To make an animal figure breathe, a panel of three lengthwise 8 mm steel rods presses its soft flank outward, and this part joins the rods to their hinge and to the pushrod that rocks them through 5.5°, 30 times a minute. From the hinge axis, which is an M8 bolt, the rods lie 60, 140 and 220 mm down and about 124, 132 and 134 mm outward, while the pushrod's M8 rod end pulls downward 230 mm inward at the hinge's height. The pull is 182 N, or 364 N if this part's own panel sticks; two parts per figure make 40 a year.

This is a bell crank in one flat plate: a straight arm inward to the pushrod and a curved one down behind the rods. Laser-cut 4 mm S235 suits 40 a year, and the two 8.2 mm bolt holes are drilled in a jig.

The rods lie in open half-round seats, 8.2 mm across, on the outer edge. They drop in from the side for welding and stand proud of the plate, so the rods touch the flank and the edge doesn't.

The weakest place is the weld at the top seat. The flank's reaction at the lowest rod is 182 × 230 / 220 = 190 N, acting 155 mm below, and the top rod is welded to the edge that is in tension. The arm flexes 1,800 times an hour, and such a weld lasts millions of breaths only up to about 40 MPa. An arm 22 mm wide wouldn't yield, but at 29,500 / 323 = 91 MPa it would crack in time.

So the arm is about 41 mm wide beside the top seat, where the stress is 29,500 / 1,121 = 26 MPa. A width of 34 mm would just do, at 38 MPa, but years of breathing need a margin, and the wider arm still clears the post that carries the hinge by over 20 mm. Beside the middle seat the arm is about 32 mm wide: 190 × 80 / 683 = 22 MPa.

The highest stress is in the unwelded plate at the hinge, which is about 35 mm deep there, less the bolt hole: 182 × 230 / 806 = 52 MPa. If one side takes the full pull it is 104 MPa, still under the 235 MPa yield.

The model, in FreeCAD:

```python
"""Rib lever."""

import math
import FreeCAD as App
import Part
from FreeCAD import Vector

PLATE = 4
RIB_ROD = 8
PIVOT_BOLT = (8, 100)
RIB_Z = 1340
RIB_LEVER = 230
RIB_RODS = (1280, 1200, 1120)


def plate(outline, radius, holes, thick=PLATE):
    """An outline with rounded corners; holes are (x, y, diameter)."""
    points = [Vector(x, y, 0) for x, y in outline]
    arcs = []
    for i, corner in enumerate(points):
        back = (points[i - 1] - corner).normalize()
        ahead = (points[(i + 1) % len(points)] - corner).normalize()
        half = back.getAngle(ahead) / 2
        reach = radius / math.tan(half)
        middle = corner + (back + ahead).normalize() * (radius / math.sin(half) - radius)
        arcs.append((corner + back * reach, middle, corner + ahead * reach))
    edges = []
    for i, (start, middle, end) in enumerate(arcs):
        edges.append(Part.Arc(start, middle, end).toShape())
        edges.append(Part.LineSegment(end, arcs[(i + 1) % len(arcs)][0]).toShape())
    body = Part.Face(Part.Wire(edges)).extrude(Vector(0, 0, thick))
    return body.cut([Part.makeCylinder(d / 2, thick + 2, Vector(x, y, -1)) for x, y, d in holes])


PIVOT_EYE, LEVER_EYE = (0, 0, PIVOT_BOLT[0] + 0.2), 8.2  # a fork's holes for the pivot's bolt and the rod end's

hub = [(-RIB_LEVER - 11, 10), (-RIB_LEVER - 11, -10), (0, -18)]
holes = [PIVOT_EYE, (-RIB_LEVER, 0, LEVER_EYE)]

# Where the rib rods' axes lie, outward and up from the hinge; at rest the rods stand 4 mm short of the flank
seats = [(u, z - RIB_Z) for u, z in zip((124, 132, 134), RIB_RODS)]
(u0, v0), (u1, v1), (u2, v2) = seats
# The arm's inner corner lies 44 mm in from the top rod, whose weld is on the edge in tension and flexes at every breath
outline = [(u0 - 44, v0 - 10), (u2 - 18, v2 - 14), (u2 - 1, v2 - 14), (u1 - 1, v1), (u0 - 3, v0 + 12), (12, 17), *hub]

result = plate(outline, 5, [*holes, *((u, v, RIB_ROD + 0.2) for u, v in seats)])
Part.show(result)
```
